A satellite receiver hangs under the plastic lid of a robotic mower, with its patch antenna on top. This part lies against the underside of its board and extends the antenna's ground, which weakens signals that arrive from below.

- Datum: the antenna's centre. Sizes in mm.
- The board is 56 × 56, with four holes at x ±24, y ±24. Screws of 2.9 pass from below through this part and the board into the lid.
- A shielding can, 28 × 32 and 6 deep, hangs from the middle of the board.
- Free room: 150 in x and 80 in y.
- Wavelengths received: 190 to 255.
- The room is sealed and dry. The part carries only itself, at up to 20 g when the mower is dropped.
- Price matters more than mass; 20,000 a year.

Any conducting sheet does the job electrically, so price decides: galvanised steel strip, blanked and pierced in one stroke. In a dry room its bare cut edges are no concern.

The plate is 120 × 74 mm, which uses most of the room. Along x it reaches 60 mm from the antenna's centre, more than a quarter of the short wavelength (48 mm) and nearly one of the long (64 mm). Along y it reaches only 37 mm for want of room, so the shielding is weaker that way.

A window of 32 × 36 mm lets the can through with 2 mm to spare on every side, and the plate can then lie flat on the board. Four holes of 3.3 mm share the receiver's own screws, so it needs no fixings of its own.

At 1.2 mm thick it weighs about 72 g. At 20 g that pulls on the four screws with 14 N in all. The corners are rounded to 6 mm.

CAD program (FreeCAD, mm):

```python
"""Ground plane."""

import FreeCAD as App
import Part
from FreeCAD import Vector

SMALL = (2.9, 2.3, 3.3, 6)
GNSS_HOLES = 24
GROUND_PLANE = (120, 74, 1.2)
GROUND_WINDOW = (32, 36)


def rounded_plate(length, width, thickness, radius):
    box = Part.makeBox(length, width, thickness, Vector(-length / 2, -width / 2, 0))
    corners = [e for e in box.Edges if e.BoundBox.ZLength > thickness / 2]
    return box.makeFillet(radius, corners)


plane = rounded_plate(*GROUND_PLANE, 6)
window = rounded_plate(*GROUND_WINDOW, GROUND_PLANE[2], 2)
holes = [
    Part.makeCylinder(SMALL[2] / 2, GROUND_PLANE[2], Vector(x, y, 0))
    for x in (-GNSS_HOLES, GNSS_HOLES)
    for y in (-GNSS_HOLES, GNSS_HOLES)
]
plane = plane.cut([window] + holes)

result = plane
Part.show(result)
```
